- Takes the drive from the motor pinion to a countershaft at a ratio of 5.45, in both directions.
- Pinion: 20 teeth, module 1.5, 20° pressure angle, 14.6° left-hand helix, profile shift +0.3, 28 mm wide; axis 100 mm above the wheel's.
- Shaft seat: 24.03 mm diameter. A 34 mm sleeve stops the wheel in front, and a retaining ring sits 24 mm behind that sleeve.
- Key: 8 mm wide, standing 3 mm above the seat.
- Load: 81 N m at 260 rpm, with 250 N of thrust. The wheel overhangs its bearing.
- Room: a fixed plate 10 mm in front, with screw heads 8 mm high; a flange edge 88 mm below the axis, which the wheel must pass.
- For bearing changes it has to come off toward the rear, the open side.
- Mineral gear oil; no gear-tooth grinding in our shop.
- We build 300 a year.

The ratio asks for 109 teeth. At module 1.5 and a 14.6° right-hand helix they are 171 mm across the tips, so the wheel passes the flange edge with 2.5 mm to spare.

It is hobbed from tempered 31CrMoV9 and nitrided. A quenched wheel would distort, and we couldn't grind it true.

The 24 mm bore is shrunk onto the 24.03 mm seat. That interference presses with about 126 MPa, and at a friction of 0.12 it holds over 250 N m, three times the load. Reversals therefore don't work the wheel loose, and the key is a reserve.

A fit that tight needs a proper way off. Two M10 threads, 32 mm either side of the centre, take puller screws from the open side, so nothing has to grip the teeth. They leave 15 mm of steel to the bore.

The width of 24 mm fills the space between sleeve and ring, and lies 2 mm inside the pinion's at each end.

The model, in CadQuery:

```python
"""First wheel."""

from math import acos, atan, cos, degrees, pi, radians, sin, tan
import cadquery as cq


def polar(r, angle):
    return r * cos(radians(angle)), r * sin(radians(angle))


CENTRES = 100
EDGE = 0.5
PRESSURE_ANGLE, SHIFT = 20, 0.3
THINNING = 0.08, 0.15  # of each tooth, for backlash: hobbed to the first limit, drawn at the second

MODULE, PINION_TEETH, WHEEL_TEETH = 1.5, 20, 109
HELIX = degrees(acos(MODULE * (PINION_TEETH + WHEEL_TEETH) / 2 / CENTRES))
WIDTH = 24
KEY_WIDTH, HUB_DEPTH = 8, 3.3
WHEEL_1_BORE = 24
PULLER_M, PULLER_HOLES = 10, [(0, -32), (0, 32)]  # in the first wheel


def toothed(module, teeth, shift, helix, width):
    """Helical involute teeth from z = 0; halfway along, a tooth points to +x."""
    r, normal = module * teeth / 2 / cos(radians(helix)), radians(PRESSURE_ANGLE)
    base = r * cos(atan(tan(normal) / cos(radians(helix))))
    tip = r + module * (1 + shift)
    root = tip - 2.25 * module
    start = max(base, root + 0.3 * module)
    twist = degrees(width * tan(radians(helix)) / r)

    def involute(radius):
        return tan(acos(base / radius)) - acos(base / radius)

    half = (pi / 2 + 2 * shift * tan(normal) - max(THINNING) / module) / teeth + involute(r)
    flank = [(q, degrees(half - involute(q))) for q in (start + (tip - start) * k / 4 for k in range(5))]
    flank[:0] = [(root + up * module, flank[0][1] + degrees(out * module / root)) for up, out in ((0, 0.28), (0.12, 0.08))]

    section = cq.Workplane("XY").moveTo(*polar(root, -twist / 2 - flank[0][1]))
    for k in range(teeth):
        middle = 360 * k / teeth - twist / 2
        rise = [polar(q, middle - a) for q, a in flank]
        fall = [polar(q, middle + a) for q, a in reversed(flank)]
        section = (
            section.spline(rise[1:], includeCurrent=True)
            .threePointArc(polar(tip, middle), fall[0])
            .spline(fall[1:], includeCurrent=True)
            .lineTo(*polar(root, middle + 360 / teeth - flank[0][1]))
        )
    return section.close().twistExtrude(width, twist, combine=False)


def keyed_bore(d, length, key_width, hub_depth):
    """The solid to cut away for a shaft and its key."""
    shaft = (
        cq.Workplane("XZ")
        .polyline([(0, 0), (d / 2 + EDGE, 0), (d / 2, EDGE), (d / 2, length - EDGE), (d / 2 + EDGE, length), (0, length)])
        .close()
        .revolve(360, (0, 0), (0, 1))
    )
    keyway = cq.Workplane("XY").box(d / 2 + hub_depth, key_width, length, centered=(False, True, False))
    return shaft.union(keyway)


pullers = cq.Workplane("XY").pushPoints(PULLER_HOLES).circle(PULLER_M / 2).extrude(WIDTH)

result = (
    toothed(MODULE, WHEEL_TEETH, -SHIFT, HELIX, WIDTH)
    .cut(keyed_bore(WHEEL_1_BORE, WIDTH, KEY_WIDTH, HUB_DEPTH))
    .cut(pullers)
)
```
